- Fixed bearing for the central show gear of a wall clock, round the threaded bush of the quartz movement.
- Datum: front of a 16 mm thrust washer, z = 0, plus toward the viewer. The bush (M8) passes through and ends at z = 19.
- A 14 mm washer, 0.5 mm thick, and a 2 mm high nut clamp this part against the thrust washer. The gear must stay free however tight the nut is.
- Gear: ABS, hub 12.6 mm long and 17 mm across. Its bore is 13 mm at z = 6.2 and widens by 0.5° a side toward both ends. End play wanted: about 0.4 mm.
- A wheel fixed to the gear turns round the front end, from z = 13, with a 25 mm bore.
- 1.67 rpm day and night, never oiled.
- 5,000 a year.

The nut's force must pass by the gear, not through it. The sleeve's body is therefore 13 mm long against the gear's 12.6 mm, and the 0.4 mm between them is the end play.

I mould it in black acetal, which runs dry on ABS and needs no paint. The journal is 12.85 mm at the front and tapers by 0.5° a side to leave the mould, so the gear keeps about 0.27 mm of play at the tightest place.

A flange 23 mm across keeps the gear on. It covers the hub's 2 mm wall, reaches 3 mm past the 17 mm hub all round and clears the 25 mm bore outside it by 1 mm. It is 2 mm thick, so washer and nut end at z = 17.5, inside the bush's 19.

The hole is 8.3 mm at the flange and widens toward the foot, again for the mould. The wall stays at 2 mm or more.

The model, in FreeCAD:

```python
"""Sleeve. The centre gear's journal. The movement's nut clamps it, and its flange keeps the gear on.

z = 0 is the back of the flange, 13 mm in front of the thrust washer; plus is toward the viewer.
"""

from math import radians, tan

import FreeCAD as App
import Part
from FreeCAD import Vector

FIT_DRAFT = 0.5
CENTRE_BORE = 13
SLEEVE_D, SLEEVE_L, FLANGE_D, FLANGE_T = CENTRE_BORE - 0.15, 13, 23, 2  # journal
BUSH_HOLE = 8.3

taper = SLEEVE_L * tan(radians(FIT_DRAFT))

profile = Part.makePolygon(
    [
        Vector(BUSH_HOLE / 2, 0, FLANGE_T),
        Vector(FLANGE_D / 2, 0, FLANGE_T),
        Vector(FLANGE_D / 2, 0, 0),
        Vector(SLEEVE_D / 2, 0, 0),
        Vector(SLEEVE_D / 2 - taper, 0, -SLEEVE_L),
        Vector(BUSH_HOLE / 2 + taper, 0, -SLEEVE_L),
        Vector(BUSH_HOLE / 2, 0, 0),
        Vector(BUSH_HOLE / 2, 0, FLANGE_T),
    ]
)
sleeve = Part.Face(profile).revolve(Vector(0, 0, 0), Vector(0, 0, 1), 360)

result = sleeve
Part.show(result)
```
